- Ties the two sides of a machine base together at the front and carries the control console. For service it comes out forwards with the console on it.
- Datum: middle of the base, top of its floor plate.
- Base sides: inner faces at x = ±253; M6 screws come through them at heights 16 and 75. Ledges reach 14 inward between heights 83 and 89.
- A deck lies above, underside at 89.
- Console on the front face: M5 threads at x = ±60 and ±215, heights 7.5 and 83.5.
- The front ends of two belt tensioners hang 11 below the deck at x = ±126, each 54 wide. Their screw heads reach 3.5 into the member's space; a key gets to them once the member is out.
- Two 3 mm sensor leads come down through the deck at x = -83 and 169 and reach 1 into the member's space from behind.
- The console's earth lug is screwed to its back at x = -158, height 83.5. It points to x = -172, fills heights 79 to 88 and reaches 4.5 into the member's space; its wire runs on to the rear.
- Leads from ten switches, a keypad and two sockets pass to the rear; two 6 mm mains cords pass at x = -205 and -192, height 26, apart from the other leads.
- Load: a 200 N push on the console. Yearly need: 300.

This is a flat tie with large openings, so it is laser-cut from 15 mm 6061 plate, then milled to length and drilled in a jig. The 15 mm lets an M6 thread enter each end with 4.5 of metal on both sides. Two such threads an end also keep it from turning.

The outline steps round the ledges and stays 0.5 clear of ledges, deck and floor, so that the member slides out.

Two notches, 100 wide and 11.5 deep, clear the tensioners, the sensor leads beside them and, on the left, the earth lug with its wire. The lug keeps 4 to the notch's end and 2 to its floor, so the notches must not be narrowed to the tensioners. Below them, windows 50 high pass the low-voltage leads. The left one stops at x = -181, which leaves solid plate for two 9 mm grommet holes; the mains cords so keep their own way. A bridge of 11 remains between notch and window.

Eight clearance holes for M5 take the console from behind, so no screw shows at the front.

CAD program (CadQuery, mm):

```python
"""Front member. x = 0 is the middle of the base and y = 0 the member's front face; z counts from the bench, 22 below the top of the floor plate."""

import cadquery as cq

BOTH = LEFT, RIGHT = -1, 1
PITCH = {3: 0.5, 4: 0.7, 5: 0.8, 6: 1, 8: 1.25}
TAP_DRILL = {3: 2.5, 4: 3.3, 5: 4.2, 6: 5, 8: 6.8}
CLEARANCE = {3: 3.4, 4: 4.5, 5: 5.5, 6: 6.6, 8: 9}
FOOT_H, FLOOR_T = 20, 2
BASE_Z, DECK_Z = FOOT_H + FLOOR_T, 125
BASE_X, SIDE_W = 280, 27
INNER_X = BASE_X - SIDE_W
DECK_T = 14
UNDER_Z = DECK_Z - DECK_T
LEDGE_W = 14
LEDGE_T = 6
SIDE_BOLT_Z = (38, 97)
MEMBER_T, MEMBER_PLAY = 15, 0.5
GROMMET_D = 9
INLET_AT = (-205, 75)
CORD_X = (INLET_AT[0], -192)
CORD_Z = 48
Y_SPACING = 252

CONSOLE_FIXING = [(x, z) for x in (-215, -60, 60, 215) for z in (29.5, 105.5)]


def symmetric(*half):
    return [*half, *[(-x, z) for x, z in reversed(half)]]


def oblong(w, h, r, at):
    """A block through the member's thickness, with rounded corners."""
    return cq.Workplane("XZ").moveTo(*at).rect(w, h).extrude(-MEMBER_T).edges("|Y").fillet(r)


def window(x0, x1, z0, z1, r):
    return oblong(abs(x1 - x0), abs(z1 - z0), r, ((x0 + x1) / 2, (z0 + z1) / 2))


def drill(d, at):
    """Holes through the member's thickness."""
    return cq.Workplane("XZ").pushPoints(at).circle(d / 2).extrude(-MEMBER_T)


def tapped(side, size, depth):
    """The blind threads for the side's screws, each with its tap drill's hole beyond."""
    end = cq.Workplane("YZ", origin=(side * INNER_X, 0, 0)).pushPoints([(MEMBER_T / 2, z) for z in SIDE_BOLT_Z])
    pilot_depth = depth + 3 * PITCH[size]
    thread = end.circle(size / 2).extrude(-side * depth, combine=False)
    pilot = end.circle(TAP_DRILL[size] / 2).extrude(-side * pilot_depth, combine=False)
    return thread.union(pilot)


ledge, top = INNER_X - LEDGE_W - MEMBER_PLAY, UNDER_Z - MEMBER_PLAY
part = (
    cq.Workplane("XZ")
    .polyline(symmetric((INNER_X, BASE_Z + MEMBER_PLAY), (INNER_X, top - LEDGE_T), (ledge, top - LEDGE_T), (ledge, top)))
    .close()
    .extrude(-MEMBER_T)
)
for s, end in zip(BOTH, (181, 232)):  # the mains cords pass left of the windows, in holes of their own
    part = part.cut(window(s * 8, s * end, 38, 88, 8))
    part = part.cut(oblong(100, 24, 3, (s * Y_SPACING / 2, UNDER_Z)))  # room for the belt tensioner, a sensor lead and, on the left, the earth lug

part = part.cut(drill(CLEARANCE[5], CONSOLE_FIXING))
for s in BOTH:
    part = part.cut(tapped(s, 6, 14))
part = part.cut(drill(GROMMET_D, [(x, CORD_Z) for x in CORD_X]))

result = part
```
